We need the frame of a ratchet cable cutter, 10,000 a year. It is also the fixed jaw and the core of one grip. Datum: the blade pivot, with z = 0 the shearing plane.

Pressed in: pivot bolt, 8 mm, at (0, 0); two 8 mm pins at (66.3, -11.5) and (94.5, -33), their 9.7 mm, 90° heads flush underneath; a 6 mm spigot at (54.5, -36.2). Passing through: an M6 bolt at (76, -27.3) and a 3.9 mm rivet at (60, -57.5).

A 1.5 mm lever turns about the M6 bolt, below z = 0. A 6 mm dowel swings at 10.5 mm radius about the rear pin, from 138° to 100°, stopping at both ends with 4.6 kN. A 3.4 mm stud does likewise, but lightly, at 13 mm about the rivet, from -11.5° to 25.5°.

The grip's axis starts at (66.8, -73.5), heading -76°. Cable: 30 mm. Edge load on a jam: 17 kN.

One plate has to be jaw, frame and handle core, so I use 42CrMo4: 6 mm plate, blanked, drilled and milled, hardened to 52 HRC, then ground to 5.6 mm. Pin seats are ground after hardening.

The 40° bevel is on the underside and 6.7 mm wide, which leaves the top face flat for shearing. Behind the throat the hook is about 24 mm wide at the shearing face, to carry the edge load.

The two curved slots are 0.5 mm wider than their pins, but their ends are placed so that the pins meet them exactly at the end of travel. A recess 1.7 mm deep takes the 1.5 mm lever and leaves 3.9 mm of plate below it. Countersinks 10 mm across sink the pin heads.

A 1 mm chamfer at the jaw's mouth leads in the moving blade's tip. The tang carries two 3.5 mm holes and a barb, so that the moulded grip can't pull off.

The part in CadQuery (millimetres):

```python
"""Fixed blade."""

from math import atan2, copysign, cos, degrees, dist, radians, sin, tan

import cadquery as cq

PLATE = 5.6  # 6 mm plate, ground on both faces
RUN = 0.1
BOLT_D = 8
SPACER_BORE = 6.2
FRONT_PIN, REAR_PIN = (66.3, -11.5), (94.5, -33)
PIN_D = 8
PIN_SINK = 10
COVER_BOLT = (76, -27.3)
EDGE_ANGLE = 40
CHAMFER = 1
FRAME_LEAD = ((61.5, 3.5), (51.9, -8.3))
HOOK = [(8.3, 9, 8.3), (-16.5, 8, 15), (-16.5, -43.5, 33), (55, -56.5, 4)]
HEEL = [(76.5, -65, 6), (76.5, -51, 5), (82, -44, 4), (101, -45.2, 3), (108, -32.5, 3), (96.5, -17.5, 8), (61.5, 3.5, 5), (37.5, -26, 20),
        (5, -25, 18), (8.3, -3, 10)]
HOOK_EDGE = [(26, 4, 0), (7, -13, 5), (12.5, -25.5, 14), (38, -26.6, 20), (52, -8, 12), (44, 8, 0)]
HANDLE_TURN, SWING = -37.5, 38  # degrees; the dowel starts at HANDLE_TURN + STOP_AT and swings clockwise by SWING
FIXED_GRIP, FIXED_TURN = (66.8, -73.5), -76
TANG = [(-2, 7.5, 0), (0, 7.5, 0), (16, 4.3, 40), (101, 3, 1.5), (103, 4.3, 1.5), (124, 3, 2.5)]
KEY_HOLES, KEY_D = [(35, 0), (55, 0)], 3.5
STOP_R = 10.5
STOP_AT = 175.5
STOP_D = 6
TRACK_PLAY = 0.25
POST = (54.5, -36.2)
POST_SPIGOT = 6
RECESS_OUTLINE = [(6.7, -2.7, 6), (6.7, 7.5, 6), (-5, 11.3, 3), (-11, 7.3, 1.6), (-7.7, -1, 5), (-13.1, -35.3, 2), (-1, -35.3, 1.6), (-1.2, -22.8, 3)]
RECESS = 1.7
LEVER_AT, LEVER_TURN, LATCH, PUSH = (60, -57.5), -20, -14, 23
STUD_R = 13
STUD_AT = 22.5
RIVET = (5, 4)
STUD = (3.5, 2.5)


def at(point, turn=0):
    return cq.Location((*point, 0), (0, 0, 1), turn)


def placed(place, corners):
    """Corners moved to a place."""
    return [(*(place * cq.Location((x, y, 0))).toTuple()[0][:2], r) for x, y, r in corners]


def outline(corners):
    """A closed wire from corners with their radii."""
    points = [cq.Vector(x, y, 0) for x, y, _ in corners]
    wire = cq.Workplane("XY")
    for i, (corner, (_, _, r)) in enumerate(zip(points, corners)):
        back = (points[i - 1] - corner).normalized()
        ahead = (points[(i + 1) % len(points)] - corner).normalized()
        half = back.getAngle(ahead) / 2
        start = corner + back * (r / tan(half)) if r else corner
        wire = wire.lineTo(start.x, start.y) if i else wire.moveTo(start.x, start.y)
        if r:
            middle = corner + (back + ahead).normalized() * (r / sin(half) - r)
            wire = wire.threePointArc(middle, corner + ahead * (r / tan(half)))
    return wire.close()


def bevel(edge, angle, way=1):
    """What a bevel takes off: it opens from the edge, at z = 0, through the plate."""
    return outline(edge).extrude(way * PLATE, taper=angle - 90)


def lead_in(ends, way):
    """What a chamfer along a straight edge takes off the face at z = 0."""
    (x0, y0), (x1, y1) = ends
    width = 2 * CHAMFER + RUN / 2
    return (
        cq.Workplane("XY")
        .moveTo((x0 + x1) / 2, (y0 + y1) / 2)
        .slot2D(dist(*ends) + width, width, degrees(atan2(y1 - y0, x1 - x0)))
        .extrude(way * CHAMFER, taper=45)
    )


def arc_slot(centre, radius, start, sweep, width):
    def polar(r, angle):
        return (centre[0] + r * cos(radians(angle)), centre[1] + r * sin(radians(angle)))

    inner, outer = radius - width / 2, radius + width / 2
    middle, end = start + sweep / 2, start + sweep
    return (
        cq.Workplane("XY")
        .moveTo(*polar(outer, start))
        .threePointArc(polar(outer, middle), polar(outer, end))
        .tangentArcPoint(polar(inner, end), relative=False)
        .threePointArc(polar(inner, middle), polar(inner, start))
        .tangentArcPoint(polar(outer, start), relative=False)
        .close()
    )


def track(centre, radius, start, sweep, d):
    """An arc slot in which a pin of diameter d runs free at the sides and meets both ends."""
    short = copysign(degrees(TRACK_PLAY / radius), sweep)
    return arc_slot(centre, radius, start + short, sweep - 2 * short, d + 2 * TRACK_PLAY)


TANG_OUTLINE = TANG + [(x, -y, r) for x, y, r in reversed(TANG)]
FIXED_TANG = at(FIXED_GRIP, FIXED_TURN) * cq.Location((0, 0, 0), (1, 0, 0), 180)
FRAME = HOOK + placed(FIXED_TANG, TANG_OUTLINE) + HEEL
FRAME_KEYS = [(FIXED_TANG * at(p)).toTuple()[0][:2] for p in KEY_HOLES]
FRAME_SEATS = [((0, 0), BOLT_D), (FRONT_PIN, PIN_D), (REAR_PIN, PIN_D), (POST, POST_SPIGOT)]
FRAME_HOLES = [*FRAME_SEATS, (COVER_BOLT, SPACER_BORE), (LEVER_AT, RIVET[1]), *[(p, KEY_D) for p in FRAME_KEYS]]
STOP_TRACK = (REAR_PIN, STOP_R, HANDLE_TURN + STOP_AT, -SWING, STOP_D)
STUD_TRACK = (LEVER_AT, STUD_R, LEVER_TURN + STUD_AT + LATCH, PUSH - LATCH, STUD[0] - RUN)


def recess():
    return outline(placed(at(COVER_BOLT), RECESS_OUTLINE))


blade = outline(FRAME).extrude(-PLATE)
for slot in (STOP_TRACK, STUD_TRACK):
    blade = blade.cut(track(*slot).extrude(-PLATE))
for point, d in FRAME_HOLES:
    blade = blade.cut(cq.Workplane("XY").moveTo(*point).circle(d / 2).extrude(-PLATE))
for pin in (FRONT_PIN, REAR_PIN):
    rim = cq.selectors.NearestToPointSelector((*pin, -PLATE))
    blade = blade.faces("<Z").edges(rim).chamfer((PIN_SINK - PIN_D) / 2)
blade = blade.cut(recess().extrude(-RECESS))
blade = blade.cut(bevel(HOOK_EDGE, EDGE_ANGLE, -1))
blade = blade.cut(lead_in(FRAME_LEAD, -1))

result = blade
```
